Balls rise through a two-storey column, and this piece joins the storeys. The user should see through it whether balls are moving. Datum: the ball line, and the lower column's top at z = 0; mm.

- Lower column: top 48 front to back, 33 inward and 34.5 outward; opening 43 by 48.9 (the longer way outward), in a wall 2.5 thick.
- Upper column: foot at z = 21, turned 5.5° outward; 31 back, 32 forward, 49.5 wide at the back and 50.3 at the front; opening 48.9 front to back by 44.5 at the back and 45.2 at the front, wall 2.5.
- Each column is two halves, drafted 1° from the seam, that close round this piece: the lower column's from the front and the rear, the upper column's from its two sides. No play may remain.
- Balls: 40.0 to 40.6.
- A 3.4 mm cable passes the rear outer corner, clear of the balls, and goes in sideways.
- Load: a 0.4 kg head, 165 ahead of the ball line.
- 5,000 a year.

Seeing the balls calls for a clear plastic, and the hooks need a tough one: polycarbonate, injection moulded.

Two tabs reach down through the lower opening and two up through the upper one, each hooked behind the wall. The lower pair is turned 5.5° against the upper, which sets the column's angle. The hooks' ends are 0.04 mm tighter than the drafted walls, so they wedge as the halves are drawn shut. The head's moment is 0.4 × 9.81 × 0.165 = 0.65 N m, or about 13 N at the upper hooks, 49 mm apart; the lower ones see little more. Four slides in the tool form the hooks.

Inside, the way is 43.2 to 43.6 mm square with a hollow post in each corner. The posts' faces stand at least 21.7 mm from the ball line, against a ball's radius of 20.3 mm. The rear outer post has a slit of 3 mm or less, through which the cable snaps in and stays.

The model, in build123d:

```python
"""Collar B. The Z axis is the ball line, and the lower column's top is at Z = 157. X points outward and Y to the rear, square to the upper column."""

import math
from build123d import *

WAY = 21.5  # half the clear width of the ball's way
WALL = 2.5
DRAFT, RIB_DRAFT = 1, 0.6
QUARTERS = [(x, y) for x in (-1, 1) for y in (-1, 1)]
COLUMN_X, COLUMN_OUT, COLUMN_IN, COLUMN_HALF, COLUMN_TOP = 188, 222.5, 155, 24, 157
SPLAY = 5.5
COLLAR_TOP, COLLAR_HALF, COLLAR_IN, TAB_LIP = 178, 24.3, 21.8, 27
POST_AT, POST_D, POST_BORE, POST_SLIT = 18.2, 7.6, 4.6, 3  # the hollow posts in the collar's corners
HOOK_GRIP = 0.04  # the hooks' ends wedge on the columns' drafted walls as the bolts draw the halves shut
BACK = -31
FRONT = 32
LEDGE_Z = 232
SHOULDER_Z = 294
CAP_Z = 335
FLARE = [(COLLAR_TOP, 24.6, 24.6), (LEDGE_Z + 2, 26, 34), (SHOULDER_Z, 27.5, 35), (CAP_Z, 23, 23)]  # the upper column's height, half width at the back and at its nose, 60 forward; the first pair holds 5 below its height
UPPER_IN = FLARE[0][1] - WALL


def figure(points):
    """A closed outline through (x, y) or (x, y, corner radius)."""
    corners = []
    for before, p, after in zip(points[-1:] + points, points, points[1:] + points[:1]):
        at, a, b = Vector(p[:2]), *(Vector(q[0] - p[0], q[1] - p[1]).normalized() for q in (before, after))
        half, r = math.radians(a.get_angle(b)) / 2, p[2] if len(p) > 2 else 0
        corners.append((at + a * (r / math.tan(half)), at + (a + b).normalized() * (r / math.sin(half) - r), at + b * (r / math.tan(half))) if r else (at,))
    with BuildSketch() as outline:
        with BuildLine():
            for corner, after in zip(corners, corners[1:] + corners[:1]):
                if len(corner) > 1:
                    ThreePointArc(*corner)
                Line(corner[-1], after[0])
        make_face()
    return outline.sketch


def oblong(x0, x1, y0, y1, *radius):
    return figure([(x0, y0, *radius), (x1, y0, *radius), (x1, y1, *radius), (x0, y1, *radius)])


def drafted(sketch, wide, narrow, angle=DRAFT):
    """The sketch lies at the height `wide`, and draws in toward `narrow`."""
    base = Plane((0, 0, wide), x_dir=(1, 0, 0), z_dir=(0, 0, narrow - wide))
    with BuildPart() as prism:
        extrude(sketch.moved(Location((0, 0, wide))), abs(narrow - wide), dir=base.z_dir)
        if angle:
            draft([face for face in prism.faces() if abs(face.normal_at().Z) < 0.5], base, angle)
    return prism.part


def pin(x, y, root, tip, d, angle=RIB_DRAFT):
    """A boss, or the core of a hole: d across at its tip, wider at its root."""
    high, plane = abs(tip - root), Plane((x, y, root), x_dir=(1, 0, 0), z_dir=(0, 0, tip - root))
    return Solid.make_cone(d / 2 + high * math.tan(math.radians(angle)), d / 2, high, plane) if angle else Solid.make_cylinder(d / 2, high, plane)


def round_z(shapes, count, first=0):
    return [shape.rotate(Axis.Z, first + k * 360 / count) for k in range(count) for shape in shapes]


def hook_neck(half):
    """The height of a hook whose ends, `half` from the seam, grip a column's drafted end wall."""
    return WALL + (half + 1) * math.tan(math.radians(DRAFT)) - HOOK_GRIP


def collar_tab(face, way, half):
    """A tab that reaches through a column's end wall and hooks behind it."""
    neck = hook_neck(half)
    profile = [(COLLAR_IN + 0.1, -1), (COLLAR_HALF - 0.1, -1), (COLLAR_HALF - 0.1, neck), (TAB_LIP, neck), (TAB_LIP - 0.1, neck + 2.5), (COLLAR_IN + 0.3, neck + 2.5)]
    with BuildPart() as tab:
        extrude(Plane.XZ * figure([(x, face + way * z) for x, z in profile]), half, both=True)
        add(drafted(oblong(0, 2 * TAB_LIP, -half, half), face - way, face + way * 7), mode=Mode.INTERSECT)
    return tab.part


def collar_pad(face, way):
    """Bears on a column's side wall, whose end the draft sets back from that at the seam: lower on the lower column, higher on the upper."""
    inner = COLLAR_IN + 0.9
    return drafted(oblong(-8, 8, inner, COLUMN_HALF - 0.1), face - way, face + way * inner * math.tan(math.radians(DRAFT)))


def collar_ways():
    """The way for the balls, between four hollow posts. The harness snaps sideways into the rear outer one."""
    with BuildSketch() as plan:
        Rectangle(2 * COLLAR_IN, 2 * COLLAR_IN)
        add(round_z([oblong(POST_AT - POST_D / 2, COLLAR_HALF + POST_D, POST_AT - POST_D / 2, COLLAR_HALF + POST_D, POST_D / 2)], 4), mode=Mode.SUBTRACT)
    top, foot = COLLAR_TOP + 0.01, COLUMN_TOP - 0.01
    slit = drafted(oblong(COLLAR_IN - 1, POST_AT * math.sqrt(2), -POST_SLIT / 2, POST_SLIT / 2), top, foot, 0.5).rotate(Axis.Z, 45)
    return [drafted(plan.sketch, top, foot, 0.5), slit, *[pin(POST_AT * x, POST_AT * y, top, foot, POST_BORE - 0.4, 0.5) for x, y in QUARTERS]]


side = 1

with BuildPart() as part:
    add(drafted(oblong(-COLLAR_HALF, COLLAR_HALF, -COLLAR_HALF, COLLAR_HALF, 3), COLUMN_TOP, COLLAR_TOP, RIB_DRAFT))
    flange = oblong(COLUMN_IN - COLUMN_X, COLUMN_OUT - COLUMN_X, -COLUMN_HALF, COLUMN_HALF, 2)
    add(drafted(flange, COLUMN_TOP, COLUMN_TOP + 2.2).rotate(Axis.Z, -SPLAY))
    back, front = ([(y, COLLAR_TOP - 2), (end, COLLAR_TOP - 1.8), (end, COLLAR_TOP - 0.15), (math.copysign(COLLAR_HALF, y), COLLAR_TOP)] for y, end in ((WAY - 1, -BACK - 0.5), (1 - WAY, 0.5 - FRONT)))
    extrude(Plane.YZ * figure(back + front[::-1]), COLLAR_HALF - 0.25, both=True)  # the flange under the upper column
    add(round_z([collar_tab(COLUMN_TOP, -1, WAY), collar_pad(COLUMN_TOP, -1)], 2, -SPLAY))
    add(round_z([collar_tab(COLLAR_TOP, 1, UPPER_IN), collar_pad(COLLAR_TOP, 1)], 2, 90))
    add(collar_ways(), mode=Mode.SUBTRACT)
    if side < 0:
        mirror(about=Plane.YZ, mode=Mode.REPLACE)

result = part.part
```
